A robotic mower has an emergency stop button on top of its rear cover. This part fills the recess around the button and carries the switch. Datum: the recess floor and the button's axis.

- The recess is 66 mm wide, round at the back (33 mm behind the axis) and open at the front, where its floor ends 52 mm ahead. From 18 mm ahead its side walls stop and the floor widens.
- The switch has a 19 mm threaded neck and a 24 mm head. The head's underside sits 11 mm above the floor, and a nut below the floor pulls it down.
- Two O-rings lie on the neck: 19 x 2 at the floor, 19 x 1 under the head.
- The red cap is 45 mm across. Its lower edge is 16.5 mm up and travels down 2.5 mm. Nothing may lodge under it.
- A slap of 250 N must not crack the part.
- Hosed water must run out forward. Full sun. 1,500 a year.

The slap decides the middle. A boss 27 mm across carries the switch's head straight down to the recess floor. At its foot the O-ring's recess, 24.2 mm wide, leaves 113 mm2, so 250 N gives 2.2 MPa. Under the head there is less: between its 24 mm edge and the thin ring's 21.6 mm seat lie 86 mm2, so the pressure there is 2.9 MPa. ASA yields at some 40 MPa.

Around it the part is a shell with 2 mm walls, moulded in ASA because it stands in the sun. It is 64.8 mm wide, which leaves about half a millimetre each side in the recess. A second seat, 21.6 mm wide and 0.8 deep, takes the thin ring under the head.

A collar of 47 mm bore rises to 17 mm, just above the cap's lower edge, so twigs cannot get under the cap. The collar also makes a well that would hold water. Six 4 mm holes drain it into the hollow below, and two notches, 7 mm wide, let the water out at the front. A grille of 2 mm holes surrounds the collar. The sides have 2 degrees of draft.

CAD program (CadQuery, mm):

```python
"""Stop bezel. Origin on the recess floor (the landing), on the button's axis; -Y is forward."""

import math
import cadquery as cq

SIDES = (1, -1)
O_GROOVE_W = 2.8
O_GROOVE_H = 1.5
REAR_FRONT = -80
LANDING_Z = 299
STOP_Y = -26
STOP_D = 45
WELL_R = 33
BEZEL_Z = 310
SWITCH_D = 19
HEAD_RING_SEAT = (21.6, 0.8)
WELL_DRAINS = (36, 6, 4)


def slope(degrees):
    return math.tan(math.radians(degrees))


def bezel_plan(inset, z):
    """The bezel's outline at height z, set in by inset."""
    side, front = WELL_R - 0.6 - inset, REAR_FRONT + 2.5 - STOP_Y + inset
    small, large = 4 - inset, WELL_R - 1.6 - inset
    return (
        cq.Workplane("XY", origin=(0, 0, z))
        .moveTo(small - side, front)
        .lineTo(side - small, front)
        .tangentArcPoint((side, front + small), relative=False)
        .lineTo(side, side - large)
        .tangentArcPoint((side - large, side), relative=False)
        .lineTo(large - side, side)
        .tangentArcPoint((-side, side - large), relative=False)
        .lineTo(-side, front + small)
        .tangentArcPoint((small - side, front), relative=False)
        .close()
        .val()
    )


def drafted(base, tip, inset=0, draft=1.0):
    """A body that narrows from its base toward its tip."""
    wires = [bezel_plan(inset, base), bezel_plan(inset + abs(tip - base) * slope(draft), tip)]
    return cq.Workplane(obj=cq.Solid.makeLoft(wires, True))


high, rim = BEZEL_Z - LANDING_Z, STOP_D / 2 + 1

bezel = drafted(0, high, 0, 2).faces(">Z").edges().fillet(1.5)
bezel = bezel.cut(drafted(-1, high - 2, 2, 2))

collar = (
    cq.Sketch()
    .polygon([
        (rim, high - 1),
        (rim + 2.8, high - 1),
        (rim + 2.2, high + 6),
        (rim + 0.3, high + 6),
        (rim, high - 1),
    ])
    .vertices(">Y")
    .fillet(0.8)
)
bezel = bezel.union(cq.Workplane("XZ").placeSketch(collar).revolve(360, (0, 0, 0), (0, 1, 0)))

# The switch's boss, its bore, the O-ring's groove and the head ring's seat
boss_r, bore_r = (SWITCH_D + 8) / 2, (SWITCH_D + 0.2) / 2
boss = cq.Solid.makeCone(boss_r, boss_r + (high - 1) * slope(1), high - 1)
bore = cq.Solid.makeCone(bore_r + (high + 2) * slope(0.6), bore_r, high + 2, cq.Vector(0, 0, -1))
groove = cq.Workplane("XY", origin=(0, 0, -1)).circle(SWITCH_D / 2 + O_GROOVE_W - 0.2).extrude(O_GROOVE_H + 1)
seat = (
    cq.Workplane("XY", origin=(0, 0, high - HEAD_RING_SEAT[1]))
    .circle(HEAD_RING_SEAT[0] / 2)
    .extrude(HEAD_RING_SEAT[1] + 1)
)
bezel = bezel.union(cq.Workplane(obj=boss)).cut(cq.Workplane(obj=bore)).cut(groove).cut(seat)

# They let out what drains from the well and the grille.
drains = (
    cq.Workplane("XY", origin=(0, 0, high - 3))
    .polarArray(WELL_DRAINS[0] / 2, 0, 360, WELL_DRAINS[1])
    .circle(WELL_DRAINS[2] / 2)
    .extrude(4)
)
notches = (
    cq.Workplane("XY", origin=(0, 0, -1))
    .pushPoints([(s * 14, REAR_FRONT - STOP_Y + 4) for s in SIDES])
    .rect(7, 8)
    .extrude(3.5, taper=5)
)
bezel = bezel.cut(drains).cut(notches)

sound = [(x, y) for x in range(-24, 25, 4) for y in range(-45, -16, 4) if math.hypot(x, y) > rim + 8.5]
grille = cq.Workplane("XY", origin=(0, 0, high - 3)).pushPoints(sound).circle(1).extrude(4)
ring = cq.Workplane("XY", origin=(0, 0, high - 3)).polarArray(WELL_R - 4.6, 0, 360, 44).circle(1).extrude(4)
bezel = bezel.cut(grille).cut(ring)

result = bezel
```
